Two front casters of a mobile robot share one rocking beam, so that both stay on an uneven floor. It swings 1.5° each way on a 30 mm pressed pin whose axis runs fore and aft. From that axis, the casters stand 122 mm to each side. Their mounting plates, 10 mm thick and 86 mm wide, have their top faces 42 mm above the axis and their inner edges 52 mm out; they are welded to the beam. The pin's bearing seats leave 23 mm between them, and the floor plate lies 37 mm below the axis. Braking with an off-centre load puts 1.7 kN on each caster. The robot works indoors; 200 beams are needed a year.

The 23 mm between the bearing seats suggests a single plate on edge. At 15 mm thick it leaves 4 mm on each side, and its whole profile comes from one laser cut.

Each end has a horn that laps 31 mm over a caster plate, while the heel below it stands 1 mm from the plate's edge. The step locates the plate for welding. The horn is 22 mm high: 1.7 kN × 70 mm = 119 N m on 1,210 mm³ is 98 MPa, even if the caster plate helps with nothing. S355 leaves ample margin for shocks.

Round the pin the plate reaches 29 mm down and 42 mm up. That keeps 14 mm of steel under the bore and 8 mm of air over the floor plate. The 30 mm bore is cut after welding, because weld shrinkage would spoil both the press fit and the pin's alignment. A lead-in on one face starts the pin.

The model, in OpenSCAD:

```openscad
// Caster beam. The pin's axis is z, with the origin at half the plate's thickness; y points up.

$fn = 96;
eps = 0.01;

LEAD_IN = 0.5;
GROUND_CLEARANCE = 25;
BASE_T = 8;
BASE_TOP = GROUND_CLEARANCE + BASE_T;
ARM_T = 15;
ARM_RISE = 22;
ARM_LAP = 32;
PIVOT_Z = 70;
ROCK = 3;
PIN_SEAT = 30;
PIN_BOSS = 29;
FRONT_CASTER_Y = 122;
CASTER_H = 102;
CASTER_PLATE_T = 10;
CASTER_TONGUE = 70;
BUFFER_H = 15;
BUFFER_TOP = 12;
ROCKER_BUFFER = 44;

// Points of the arc of radius r that rounds corner p between a and b.
function rounded(a, p, b, r) =
    let (
        u = (p - a) / norm(p - a),
        v = (b - p) / norm(b - p),
        turn = atan2(u.x * v.y - u.y * v.x, u * v),
        side = sign(turn),
        centre = p - u * r * tan(abs(turn) / 2) + side * r * [-u.y, u.x],
        start = atan2(-side * u.x, side * u.y),
        steps = ceil($fn * abs(turn) / 360)
    )
    [for (i = [0 : steps]) centre + r * [cos(start + turn * i / steps), sin(start + turn * i / steps)]];

// A polygon; the third number is the corner's radius, 0 for a sharp one.
module outline(corners) {
    n = len(corners);
    xy = [for (c = corners) [c[0], c[1]]];
    polygon([
        for (i = [0 : n - 1])
            each corners[i][2] == 0
                ? [xy[i]]
                : rounded(xy[(i + n - 1) % n], xy[i], xy[(i + 1) % n], corners[i][2])
    ]);
}

// 90 degree cone, d across at height z.
module countersink(d, z, deepest = 4.5) {
    depth = min(d / 2 - 1, deepest);
    translate([0, 0, z - depth])
        cylinder(r1 = d / 2 - depth, r2 = d / 2 + eps, h = depth + eps);
}

// Fitting bore with a lead-in at z1.
module bore(d, z0, z1) {
    translate([0, 0, z0])
        cylinder(d = d, h = z1 - z0 + eps);
    countersink(d + 2 * LEAD_IN, z1, deepest = 2 * LEAD_IN);
}

// Height of the lower edge over the pivot, as on the robot's rocker arms, which meet a buffer
// there at the end of their swing; this beam has no buffer under it.
function above_buffer(reach, d, height, swing) =
    (BASE_TOP + height - PIVOT_Z) * cos(swing) + (reach + d / 2) * sin(swing);

function below_pin(low) =
    [[-26, low, 6], [-12, -PIN_BOSS, 15], [12, -PIN_BOSS, 15], [26, low, 6]];

ARM_SEAT = CASTER_H + CASTER_PLATE_T - PIVOT_Z;
ARM_LOW = above_buffer(ROCKER_BUFFER, BUFFER_TOP, BUFFER_H, ROCK);

module caster_beam() {
    heel = FRONT_CASTER_Y - CASTER_TONGUE - 1;
    top = ARM_SEAT + ARM_RISE;
    half = [
        [heel, ARM_LOW, 3],
        [heel, ARM_SEAT, 0],
        [heel + ARM_LAP, ARM_SEAT, 0],
        [heel + ARM_LAP, top, 10],
        [heel - 10, top, 15],
        [14, 42, 15]
    ];
    other_half = [for (i = [len(half) - 1 : -1 : 0]) [-half[i][0], half[i][1], half[i][2]]];

    difference() {
        linear_extrude(height = ARM_T, center = true)
            outline(concat(half, other_half, below_pin(ARM_LOW)));
        bore(PIN_SEAT, -ARM_T, ARM_T / 2);
    }
}

caster_beam();
```
